Design the body that joins a walker's grip to its post and houses the brake lever. A separate cover closes one side, 11.5 mm from the middle plane. Datum: the post's axis at the body's lower edge; (back, up) in mm.

- Post: 20 wide, 40 deep, from below. M5 screws into it at (-2, 15) and (-13, 48).
- Grip bar: an 18 mm spigot 43 long, with its shoulder at (47, 117). The bar falls 3 degrees rearward. M5 threads in the spigot face sideways at (28, 118) and up at 12 back.
- Lever: 12 wide, on an 8 mm pin at (14, 68), swinging 25 degrees up and 20 down, out to the rear.
- A stirrup 19.6 wide rises 5.5 round the lever. Its 5 mm pin, 24 long, starts 28 above the pivot and needs guiding.
- Two thin cords run from the spigot's end to the post.

500 N acts down on the bar, 135 mm behind its shoulder. It is used outdoors. 100 a year.

The grip puts 91 N m into the post, and the lever needs a cavity in the same place. One milled piece of 6061-T6, open toward the cover, does both: the whole cavity is cut from that side.

The closed side is a 5 mm wall that lies against the post. The post's pocket is 40.4 mm deep, for 40 mm of tube. The two post screws are 35 mm apart, and their middle is 189 mm ahead of the load, so 500 N puts up to 2.8 kN on the worse place, shared by both sides.

The spigot's bore is reamed to 18 mm and 50 mm deep. It breaks into the cavity, which lets the cords out. The upward screw's head is sunk in a 10.5 mm counterbore. A groove 2.3 mm deep guides the stirrup's pin and leaves 2.7 mm of wall. The cavity is open below and to the rear for the lever. Outer edges are rounded to 3 mm, because hands rest here, and the piece is anodised black.

The part in CadQuery (millimetres):

```python
"""Head."""

from math import cos, radians, sin, tan
import cadquery as cq

TUBE_FIT = 0.4
PIN_D = 8
POST_W, POST_H = 20, 40
HEAD_W = 30
HEAD_Y = (-32, 26)
HEAD_BOSS = (47, 97)
HEAD_TOP = 141
HEAD_EDGE = 3
COVER_T = 3.5
PLUG_SCREWS, LEVER_PIVOT, GRIP_SCREW_Y, TOP_SCREW_Y, GRIP_Z = ((-2, 15), (-13, 48)), (14, 68), 28, 12, 118
GRIP_DROOP = 3
BAR_SPIGOT = 18
CAM_REST = 28
CAM_LIFT = 5.5
CAM_PIN_D = 5
CAM_PIN_L = 24


def outline(corners):
    """A sketch through corners (x, y) or (x, y, radius)."""
    points = [c[:2] for c in corners]
    sketch = cq.Sketch().polygon([*points, points[0]])
    for x, y, r in (c for c in corners if len(c) > 2):
        sketch = sketch.reset().vertices(cq.selectors.NearestToPointSelector((x, y, 0))).fillet(r)
    return sketch.reset()


def polar(r, angle):
    return r * cos(radians(angle)), r * sin(radians(angle))


SPLIT_X = COVER_T - HEAD_W / 2
GRIP_WAY, GRIP_UP = cq.Vector(0, *polar(1, -GRIP_DROOP)), cq.Vector(0, *polar(1, 90 - GRIP_DROOP))
BAR_SEAT = cq.Vector(0, GRIP_SCREW_Y, GRIP_Z) + GRIP_WAY * (HEAD_BOSS[0] - GRIP_SCREW_Y)
TOP_SEAT = BAR_SEAT + GRIP_WAY * (TOP_SCREW_Y - HEAD_BOSS[0]) + GRIP_UP * 19.5
GROOVE_DEPTH = (CAM_PIN_L - POST_W) / 2 + 0.3


def head_skin():
    boss = [(BAR_SEAT.y + (z - BAR_SEAT.z) * tan(radians(GRIP_DROOP)), z, 3.5) for z in (HEAD_BOSS[1], HEAD_TOP)]
    side = outline([(HEAD_Y[0], 0, 4), (HEAD_Y[1], 0, 8), (HEAD_Y[1], HEAD_BOSS[1], 15), *boss, (HEAD_Y[0], HEAD_TOP, 38)])
    return (
        cq.Workplane("YZ", origin=(SPLIT_X, 0, 0))
        .placeSketch(side)
        .extrude(HEAD_W / 2 - SPLIT_X)
        .faces(">X")
        .edges()
        .fillet(HEAD_EDGE)
    )


def cam_groove():
    return (
        cq.Workplane("YZ")
        .center(LEVER_PIVOT[0], LEVER_PIVOT[1] + CAM_REST + CAM_LIFT / 2)
        .slot2D(CAM_LIFT + 1 + CAM_PIN_D + 0.25, CAM_PIN_D + 0.25, 90)
        .extrude(POST_W / 2 + GROOVE_DEPTH)
    )


def head_room():
    """The post's seat and the room for the lever, open below and to the rear."""
    seat = (POST_H + TUBE_FIT) / 2
    side = outline([(-seat, -10), (-seat, 64, 5), (-26, 72, 5), (-26, 134, 20), (0, 134, 4.5), (0, 107, 2), (23, 107, 5), (44, 92), (60, 92), (60, 35), (seat, 35), (seat, -10)])
    return cq.Workplane("YZ", origin=(POST_W / 2, 0, 0)).placeSketch(side).extrude(-HEAD_W)


side_plane = cq.Workplane("YZ", origin=(HEAD_W / 2, 0, 0))
bar_plane = cq.Workplane(cq.Plane(origin=BAR_SEAT, xDir=(1, 0, 0), normal=GRIP_WAY))
top_plane = cq.Workplane(cq.Plane(origin=TOP_SEAT + GRIP_UP * 4, xDir=(1, 0, 0), normal=GRIP_UP))

part = head_skin().cut(head_room()).cut(cam_groove())
part = part.copyWorkplane(side_plane).pushPoints([LEVER_PIVOT]).hole(PIN_D, HEAD_W)
part = part.copyWorkplane(side_plane).pushPoints([*PLUG_SCREWS, (GRIP_SCREW_Y, GRIP_Z)]).hole(5.1, HEAD_W)
part = part.copyWorkplane(bar_plane).pushPoints([(0, 0)]).cskHole(BAR_SPIGOT, BAR_SPIGOT + 1, 90, HEAD_BOSS[0] + 3)
part = part.copyWorkplane(top_plane).pushPoints([(0, 0)]).cboreHole(5.1, 10.5, 4, 4 + 15)

result = part
```
